One end of a tension spring hooks onto this post, on the folding brace of a drone's landing leg. The spring holds the brace locked.

The post stands on a 2.5 mm aluminium plate with a 4.00 mm hole. Measured from the plate's outer face, the spring's centreline must lie 5.8 mm out, so that it runs parallel to the plate. Behind the plate another link passes with 0.2 mm of clearance, so nothing may stand out there.

The spring is 5.5 mm across, of 0.9 mm wire, and pulls 14 N at rest and 28 N at its longest. Its hook swings round the post each time the leg folds, and must not slip off. Rain and grit are normal. 600 a year, one for each leg.

Since nothing may stand out behind the plate, a nut or riveted head is ruled out. I press the post in: its shank is 4.03 mm, 0.03 over the hole, and 2.4 mm long, just short of the plate's back.

The rest is a 6 mm body with a groove. The body's shoulder seats on the plate and sets the height. The groove is 2 mm wide, centred 5.8 mm out and 3 mm across at its bottom, so the 0.9 mm hook turns freely and stays in line. A 1.2 mm head keeps it on.

At 28 N the shank's root sees 28 x 5.8 = 162 N mm, about 26 MPa on 4 mm. Stainless 303 carries that easily, doesn't rust under the hook, and turns well. The grooved end is turned first, then the pressed end.

The part in FreeCAD (millimetres):

```python
"""Short spring post."""

import FreeCAD as App
import Part
from FreeCAD import Vector

LINK_T = 2.5
LINK_AT, PLAY = 14, 0.2  # inner face of the lower links; end play of the pivots
BRACE_AT = LINK_AT + LINK_T + PLAY
STUD = 4
PRESS = 0.03
SPRING_AT = 25
SPRING_GROOVE = 3
POST_HEAD = 6


def half_section(corners):
    """A face of corners (radius, z), to revolve about z."""
    points = [Vector(r, 0, z) for r, z in corners]
    return Part.Face(Part.makePolygon(points + points[:1]))


def shaft(steps, edge=0.3):
    """A turned piece along z: steps of (diameter, from, to), with its ends broken."""
    corners = [(d / 2, z) for d, low, high in steps for z in (low, high)]
    (r0, z0), (r1, z1) = corners[0], corners[-1]
    profile = half_section([(0, z0), (r0 - edge, z0), (r0, z0 + edge), *corners[1:-1], (r1, z1 - edge), (r1 - edge, z1), (0, z1)])
    return profile.revolve(Vector(0, 0, 0), Vector(0, 0, 1), 360)


foot = BRACE_AT + LINK_T
plate = LINK_T

groove = SPRING_AT - foot

result = shaft([(STUD + PRESS, 0.1 - plate, 0), (POST_HEAD, 0, groove - 1), (SPRING_GROOVE, groove - 1, groove + 1), (POST_HEAD, groove + 1, groove + 2.2)])
Part.show(result)
```
